Two gear motors of a seafloor rover lie back to back in one dry, pressure-tight housing across the machine. Design the housing's middle piece.

Measure from its mid-plane. At each end a nose enters, with a 49.92 mm spigot from 130 to 154 mm and a 60 mm shoulder at 154 mm. Its two O-rings, of 2.62 mm cord, lie between 142.2 and 151 mm and want a 50 mm bore. The motors are 42 mm across and reach from 132 mm in to 12 mm. Their wires leave upwards at the middle, through one M10 x 1 penetrator with a face seal, 14 mm across flats.

The noses are bolted to the rover's rails and clamp this piece between their shoulders. It carries 35 N·m of bending from a hard landing, and 0.3 MPa of seawater outside. Yearly need: 20.

A plain tube does all of this, so I start from drawn 6061 tube, 60 mm outside and 48 mm inside, and machine only what seals. It is faced to 308 mm, which sets the distance between the two shoulders.

Each end is bored to 50 mm over the last 26 mm. The mouth opens to 51.8 mm and runs down to the bore on a 20° ramp, 2.5 mm long, so the O-rings are squeezed gradually and not cut. The ramp ends at 151.5 mm, just outside the outer ring.

The 48 mm middle leaves 3 mm round the motors. At mid-length a spot face 18 mm across gives the penetrator's seal a flat seat. It is only 1.5 mm deep, which leaves 4.5 mm of wall for the thread.

Strength is no issue: pressure gives 0.3 × 30 / 5 = 1.8 MPa at the seats, and the landing about 4 MPa at the wider mouths. Black anodising protects it from the sea.

CAD program (CadQuery, mm):

```python
"""Drive tube. z runs along its axis from the mid-plane, and y points up."""

import math
import cadquery as cq

EDGE = 0.5  # lead-in on turned edges
LEAD_IN = 20  # slope of the ramp that takes an O-ring into its bore
PORT = 10  # M10 x 1 port of a penetrator, connector or plug


def ramp(mouth, bore):
    """The length of the lead-in from a mouth, which an O-ring passes unsqueezed, to the bore in which it seals."""
    return round((mouth - bore) / 2 / math.tan(math.radians(LEAD_IN)), 1)


MOTOR_FACE = 132
DRIVE_D = 60
DRIVE_SEAT = 50
DRIVE_MOUTH = 51.8
DRIVE_END = 154
DRIVE_SEAT_END = DRIVE_END - ramp(DRIVE_MOUTH, DRIVE_SEAT)
DRIVE_TUBE_BORE = [
    (DRIVE_MOUTH, -DRIVE_END),
    (DRIVE_SEAT, -DRIVE_SEAT_END),
    (DRIVE_SEAT, 4 - MOTOR_FACE),
    (48, 4 - MOTOR_FACE),
    (48, MOTOR_FACE - 4),
    (DRIVE_SEAT, MOTOR_FACE - 4),
    (DRIVE_SEAT, DRIVE_SEAT_END),
    (DRIVE_MOUTH, DRIVE_END),
]  # (diameter, z)
DRIVE_SPOT = (18, DRIVE_D / 2 - 1.5)  # spot face of the cable port: diameter, distance from the axis
DRIVE_PORT_DEPTH = 9

bore = (
    cq.Workplane("XZ")
    .polyline([(0, -DRIVE_END), *[(d / 2, z) for d, z in DRIVE_TUBE_BORE], (0, DRIVE_END)])
    .close()
    .revolve(360, (0, 0), (0, 1))
)

port_plane = cq.Workplane("XZ", origin=(0, DRIVE_SPOT[1], 0))
spot_face = port_plane.circle(DRIVE_SPOT[0] / 2).extrude(-5)
port = port_plane.circle(PORT / 2).extrude(DRIVE_PORT_DEPTH)

result = (
    cq.Workplane("XY")
    .circle(DRIVE_D / 2)
    .extrude(DRIVE_END, both=True)
    .faces("<Z or >Z")
    .edges()
    .chamfer(EDGE)
    .cut(bore)
    .cut(spot_face)
    .cut(port)
)
```
